This part hangs a small motor between two iron posts and lets it move to tension a belt. Take the motor's axis and the posts' top face as datum. The posts have M4 threads 38 mm to the left and right of the axis. The motor, 45 mm across, hangs below; its face has a boss 16 mm across and 2 mm high, and three M3 threads, 7 mm deep, on a 30 mm circle. Its pulley, 28 mm across, turns from 8 to 23 mm above the datum at 3,000 rpm. The belt runs off to the rear with a working pull of about 8 N, and the motor needs at least 5 mm of travel that way. Loose leads hang in front and must not reach pulley or belt. Yearly need: 1,500.

A flat plate would carry the motor, but the leads in front need a barrier too. One bend gives both: a 2 mm steel plate, 92 mm wide, with its front edge turned up 30 mm. That flange stands 7 mm higher than the pulley, and its inner face is 20 mm from the axis, 6 mm clear of the rim. It moves with the motor, so the clearance stays the same at every belt setting.

Two slots, 4.5 mm wide, run front to rear over the posts' threads and give 6 mm of travel. The motor's boss fits into a 16.4 mm hole and ends flush with the plate's top. Three 3.4 mm holes take M3 x 8 screws, which reach 6 mm into the 7 mm threads.

Laser cutting makes all the openings in the flat, before the bend. Zinc plating protects the steel.

The model, in FreeCAD:

```python
"""Motor plate."""

import math

import FreeCAD as App
import Part
from FreeCAD import Vector

M3_CLEAR = 3.4
M4_CLEAR = 4.5
MOTOR_D = 45
MOTOR_PCD = 30
MOTOR_EARS = 38
MOTOR_PLATE_T = 2
GUARD_Y, GUARD_H = -22, 30  # the motor plate's flange keeps the loose leads in front off pulley and belt


def polar(radius, angle):
    return radius * math.cos(math.radians(angle)), radius * math.sin(math.radians(angle))


def bolt_circle(diameter):
    return [polar(diameter / 2, 90 + 120 * k) for k in range(3)]


def face(curves):
    return Part.Face(Part.Wire([c.toShape() for c in curves]))


def bent(x, y, height, end, t, r):
    """The section at x of sheet bent with inner radius r, from a flange at y to the plate's end."""
    c = y + t + r, t + r  # the bend's centre

    def bend(radius):
        return [Vector(x, c[0] + dy, c[1] + dz) for dy, dz in (polar(radius, a) for a in (180, 225, 270))]

    outer, inner = bend(r + t), bend(r)
    top_outer, top_inner = Vector(x, y, height), Vector(x, y + t, height)
    end_outer, end_inner = Vector(x, end, 0), Vector(x, end, t)
    return face([
        Part.LineSegment(top_outer, outer[0]),
        Part.Arc(*outer),
        Part.LineSegment(outer[2], end_outer),
        Part.LineSegment(end_outer, end_inner),
        Part.LineSegment(end_inner, inner[2]),
        Part.Arc(*reversed(inner)),
        Part.LineSegment(inner[0], top_inner),
        Part.LineSegment(top_inner, top_outer),
    ])


def slot(x, length, width, depth):
    """A slot along y, its length taken between the centres of its ends."""
    r, h = width / 2, length / 2
    return face([
        Part.LineSegment(Vector(x + r, -h, 0), Vector(x + r, h, 0)),
        Part.Arc(Vector(x + r, h, 0), Vector(x, h + r, 0), Vector(x - r, h, 0)),
        Part.LineSegment(Vector(x - r, h, 0), Vector(x - r, -h, 0)),
        Part.Arc(Vector(x - r, -h, 0), Vector(x, -h - r, 0), Vector(x + r, -h, 0)),
    ]).extrude(Vector(0, 0, depth))


half_width = MOTOR_EARS + 8
section = bent(-half_width, GUARD_Y, GUARD_H, MOTOR_D / 2, MOTOR_PLATE_T, MOTOR_PLATE_T)
plate = section.extrude(Vector(2 * half_width, 0, 0))

holes = [Part.makeCylinder(8.2, MOTOR_PLATE_T)]
for x, y in bolt_circle(MOTOR_PCD):
    holes.append(Part.makeCylinder(M3_CLEAR / 2, MOTOR_PLATE_T, Vector(x, y, 0)))
for x in (-MOTOR_EARS, MOTOR_EARS):
    holes.append(slot(x, 6, M4_CLEAR, MOTOR_PLATE_T))

result = plate.cut(holes)
Part.show(result)
```
